Disposable 200 µL tips, with a 5.2 mm mouth and a bore that narrows 0.07 mm per mm, must seat airtight and 7 mm deep on a pipette's end, and this part is the surface they seal on. It sits on the core of a polypropylene shaft that carries the air channel; counted from the shaft's lower end, the core measures 3.5 mm across at 0, 3.56 at 1 mm, 3.26 at 1.4, 3.32 at 2.6, 3.74 at 3.4 and 4.3 at 11 mm, where a shoulder 5.52 mm across begins with an R0.4 corner, and an ejector ring of 5.86 mm bore slides down round the part from 10.5 to 3.5 mm. Users push into tips with up to 40 N, a stuck tip can pull as hard, the part is autoclaved on its shaft at 121 °C for 20 minutes, and we need 10,000 a year.

The shaft's core keeps the tip straight, so a soft skin can do the sealing and gripping. I use a TPE of vulcanised EPDM in polypropylene, which bears the autoclave and fuses to the shaft when injected over it.

The outside widens 0.07 mm per mm like the tip, so they touch along the whole 7 mm. From 4.75 mm at the end it reaches 5.24 mm at the tip's mouth, a press of 0.04 mm. That squeezes the 0.62 mm wall by about 3%; whether it seals every tip needs a test.

At the top the cone is 5.52 mm across, flush with the shoulder that backs it, and clears the ejector ring by 0.17 mm all round. A pull of 40 N over about 130 mm² of bond gives 0.3 MPa, and rubber filling the core's groove keys the cone as well.

The cavity is one piece, so no parting line crosses the seal.

CAD program (CadQuery, mm):

```python
"""Tip cone."""

import cadquery as cq

TIP_L = 50
TIP_TAPER = 0.07
TIP_SEAT = 7
CONE_D, CONE_L = 4.75, 11
CONE_Z = TIP_L - TIP_SEAT
CONE_TOP = CONE_Z + CONE_L
CONE_TOP_R = (CONE_D + TIP_TAPER * CONE_L) / 2
CORE = [(1.75, CONE_Z), (1.78, CONE_Z + 1), (1.63, CONE_Z + 1.4), (1.66, CONE_Z + 2.6), (1.87, CONE_Z + 3.4), (2.15, CONE_TOP, 0.4)]  # the shaft's hard core, grooved to key the cone
origin = CONE_Z
points = [(CONE_D / 2, CONE_Z), (CONE_TOP_R, CONE_TOP), *CORE[::-1]]

section = cq.Sketch().polygon([(r, z - origin) for r, z, *_ in [*points, points[0]]])
for r, z, radius in (p for p in points if len(p) == 3):
    section = section.vertices(cq.selectors.NearestToPointSelector((r, z - origin, 0))).fillet(radius).reset()

result = cq.Workplane("XZ").placeSketch(section).revolve(360, (0, 0, 0), (0, 1, 0))
```
